- Closes the blind end of a small vacuum tank; the hose ports are at the other end.
- The tank's body is a steel tube of 120 × 60 mm outside, with a 3 mm wall and 5 mm outer corner radii, sawn square.
- Inside is a vacuum of up to 0.85 bar, applied and released many times a day. The joint must stay airtight for years.
- The finished tank may not grow beyond the tube's 120 × 60 mm outline, since two lie side by side. Where they meet, a post stands 3.7 mm behind the tube's end.
- The tank sits in a closed box, in damp air.
- Quantity: 600 a year.

The joint must be airtight and stay inside the tube's outline, so the cap is a flat plate laid on the tube's end and welded all round. It measures 117 × 57 mm, 1.5 mm smaller than the tube on every side. That covers half the 3 mm wall and leaves the other half as a ledge for the weld. The 3.5 mm corners keep the ledge even round the bends.

Air pressure pushes it inward across a 54 mm wide opening. Treated as a long plate resting freely on its edges, it sees 0.75 × 0.085 × 54²/3² = 21 MPa. At 3 mm thick it clears the post by 0.7 mm and matches the tube's wall, so both sides of the seam heat alike.

S235 welds easily and needs no more strength. The laser cuts the outline directly; a dished end would need a press tool for no gain.

The part in CadQuery (millimetres):

```python
"""Tank cap."""

import cadquery as cq

TANK_W = 120
TANK_H = 60
TANK_R = 5
TANK_CAP_T = 3
TANK_CAP_INSET = 1.5


thickness = TANK_CAP_T

cap = (
    cq.Workplane("XY")
    .rect(TANK_W - 2 * TANK_CAP_INSET, TANK_H - 2 * TANK_CAP_INSET)
    .extrude(thickness)
    .edges("|Z")
    .fillet(TANK_R - TANK_CAP_INSET)
)

result = cap
```
